An exoskeleton's cuff is held on its load cell by two M4 screws, 8.5 mm apart. We need a springy piece between the cuff's flat jaw and the stiff metal plate under the screw heads. The jaw's two screw holes are 6 mm wide where they meet this piece.

The cuff rests on a seat 11 mm wide. In normal use it must stay flat there, which takes at least 650 N of pull, also after months under load. In an overload it must be able to tip by about 3 degrees, until solid stops take over, and then settle back. The technician has no torque tool for this joint and sets it by measuring a gap. The space above the jaw is 16 mm wide across the screw line, and the screws' length leaves at most 8 mm between jaw and plate. It is dry and indoors. Plan for ten a year.

A solid spacer would hold the cuff down but not let it tip. A block of hard nitrile, 90 Shore A, does both jobs.

The pad is 6 mm thick and is squeezed by 1.3, to 4.7, which the technician can check with a caliper. Sheet varies by up to half a millimetre, so each pad is measured first, and the gap is set 1.3 mm below its thickness. The jaw's holes leave 19.5 × 11 − 2 × 28.3 = 158 mm² of the pad to bear. With a stiffness of about 31 MPa I estimate 31 × 158 × 1.3 / 6 = 1060 N when fresh and, with 30% lost, 740 N once the rubber has relaxed. A squeeze of only 1 mm would leave 570 N, which is too little. Even 740 N is only 14% above the need, and rests on estimates, so it should be tested over time. Tipping by 3 degrees about the seat's edge squeezes the pad's middle by another 5.5 × tan 3° = 0.3 mm. The screws' pull then rises by a quarter to a third, where a rigid stack would stretch them.

The outline is 19.5 × 11 mm, as wide as the seat, so the pull acts across its full width. Two 4.5 mm holes clear the screws. It is cut from sheet, which needs no mould.

The model, in build123d:

```python
"""Cell pad. The cell's screws squeeze it by 1.3, and it holds the cuff on its seat, also once it has relaxed. In an overload the cuff rocks on the seat,
until solid stops take over. It is drawn unsqueezed."""

from build123d import *

CLEAR = {2.5: 2.9, 3: 3.4, 4: 4.5}
CELL_PITCH = 8.5
PAD_LENGTH = 19.5
PAD_WIDTH = 11
PAD_THICK = 6
UP = (Align.CENTER, Align.CENTER, Align.MIN)


def rounds(places, d, z0, z1, mode=Mode.ADD):
    """Round bosses or holes along Z."""
    with Locations([(x, y, min(z0, z1)) for x, y in places]):
        Cylinder(d / 2, abs(z1 - z0), align=UP, mode=mode)


def holes(places, d, z0, z1):
    rounds(places, d, z0, z1, Mode.SUBTRACT)


PAD_HOLES = [(i * CELL_PITCH / 2, 0) for i in (-1, 1)]
thick = PAD_THICK

with BuildPart() as blank:
    Box(PAD_LENGTH, PAD_WIDTH, thick, align=UP)
    holes(PAD_HOLES, CLEAR[4], 0, thick)

result = blank.part
```
